The last joint of a welding robot turns a hollow tool flange. This gear drives it and carries its bearing.

Distances are from the bearing's rear face, positive toward the tool:
- Crossed roller bearing: 70 mm bore, 86 mm outside, 0 to 8 mm. The tool flange clamps its inner ring from the front and fills the bore from 3.5 mm on.
- The flange's seven M3 screws lie on a 53 mm circle, at 45° steps with one place left out, and reach back to -2 mm.
- Pinion: 18 teeth, module 1, 48 mm off the axis, from -10.5 to -1 mm.
- Housing bore round the teeth: 82 mm, with its floor at -11 mm.
- A lip seal for a 50 mm shaft sits from -15 to -11 mm.
- A 34 mm cable sleeve passes through the middle.
- Peak torque 26 N m; play at the flange about 3 arcmin.
- 200 a year.

Gear, bearing seat and seal land must run true to each other, so I make them one piece. The centre distance asks for 2 × 48 - 18 = 78 teeth. Their 80 mm tip circle clears the housing by 1 mm.

The teeth are 8.5 mm wide. At 26 N m they carry 26 / 0.039 = 670 N, about 180 MPa in bending, which suits case-hardened 16MnCr5. They are thinned by only 0.008 mm for play.

Ahead of the teeth, a 75 mm shoulder supports the bearing's inner ring, and a 70 mm spigot, 3 mm long, centres it. The shoulder lies just below the 75.5 mm root circle, so the hob can run out over it. Behind, a 50 mm hub carries the seal. The bore is 44 mm, 5 mm clear of the sleeve all round.

The M3 threads end 3 mm short of the toothed disc's rear face, so grease cannot creep along them. Bearing and seal lands are ground after hardening.

The part in FreeCAD (millimetres):

```python
"""J6 gear, for the last joint. z points toward the tool; the bearing's rear face lies at z = 78."""

import math
import FreeCAD as App
import Part
from FreeCAD import Vector

UP = Vector(0, 0, 1)


def ring(circle, count, start=0):
    return [Vector(*polar(circle / 2, math.radians(start + k * 360 / count)), 0) for k in range(count)]


def polar(radius, angle):
    return radius * math.cos(angle), radius * math.sin(angle)


PLAY = 0.04
LEAD_IN = 0.5
FINE_BACKLASH = 0.008  # thinning of the teeth of J6's lapped gears, in modules: 3 arcmin at the flange
J6_MODULE = 1
J6_WHEEL = 78
J6_TEETH = (68, 76.5)
WRIST_BACK = 58
WRIST_FACE = 86
J6_BEARING = (70, 86, 8)
J6_SEAL = (75, 90, 5)
J6_REAR_SEAL = (50, 58, 4)
TOOL_BORE = 44
FLANGE_SCREWS = [at for k, at in enumerate(ring(53, 8)) if k != 2]


def turned(profile):
    """Revolves (radius, height) points about z."""
    points = [Vector(r, 0, z) for r, z in profile]
    return Part.Face(Part.makePolygon(points + points[:1])).revolve(Vector(0, 0, 0), UP, 360)


def steps(*sizes, bore):
    """The profile of a round piece from (diameter, from, to) steps, with a lead-in at both ends."""
    points = [p for d, a, b in sizes for p in ((d / 2, a), (d / 2, b))]
    (r0, z0), (r1, z1), c = points[0], points[-1], LEAD_IN
    inside = [(bore / 2 + c, z1), (bore / 2, z1 - c), (bore / 2, z0 + c), (bore / 2 + c, z0)]
    return [(r0 - c, z0), (r0, z0 + c), *points[1:-1], (r1, z1 - c), (r1 - c, z1), *inside]


def disc(d, low, high):
    return Part.makeCylinder(d / 2, high - low, Vector(0, 0, low))


def holes(places, d, top, depth):
    return [Part.makeCylinder(d / 2, depth, at + Vector(0, 0, top - depth)) for at in places]


def flank(module, teeth, radius, backlash):
    """Half the angle that a 20 degree involute tooth spans at a radius."""
    base, involute = module * teeth / 2 * math.cos(math.radians(20)), lambda a: math.tan(a) - a
    return (math.pi / 2 - backlash / module) / teeth + involute(math.radians(20)) - involute(math.acos(min(base / radius, 1)))


def spur_teeth(module, teeth, low, high, backlash):
    root, tip = module * (teeth / 2 - 1.25), module * (teeth / 2 + 1)
    side = [(r, flank(module, teeth, r, backlash * module)) for r in (root, module * teeth / 2, tip)]
    pitch = 2 * math.pi / teeth
    edges = []
    for k in range(teeth):
        rising = [Vector(*polar(r, k * pitch - half), low) for r, half in side]
        falling = [Vector(*polar(r, k * pitch + half), low) for r, half in reversed(side)]
        following = Vector(*polar(root, (k + 1) * pitch - side[0][1]), low)
        edges += [
            Part.Arc(*rising).toShape(),
            Part.LineSegment(rising[-1], falling[0]).toShape(),
            Part.Arc(*falling).toShape(),
            Part.LineSegment(falling[-1], following).toShape(),
        ]
    return Part.Face(Part.Wire(edges)).extrude(UP * (high - low))


seat = WRIST_FACE - J6_BEARING[2]
gear = spur_teeth(J6_MODULE, J6_WHEEL, *J6_TEETH, FINE_BACKLASH)
gear = gear.cut(disc(TOOL_BORE, *J6_TEETH))
gear = gear.fuse(turned(steps(
    (J6_REAR_SEAL[0], WRIST_BACK + 1, J6_TEETH[1]),
    (J6_SEAL[0], J6_TEETH[1], seat),
    (J6_BEARING[0] - PLAY / 2, seat, seat + 3),
    bore=TOOL_BORE,
))).removeSplitter()
gear = gear.cut(holes(FLANGE_SCREWS, 3, seat + 3, 10))

result = gear
Part.show(result)
```
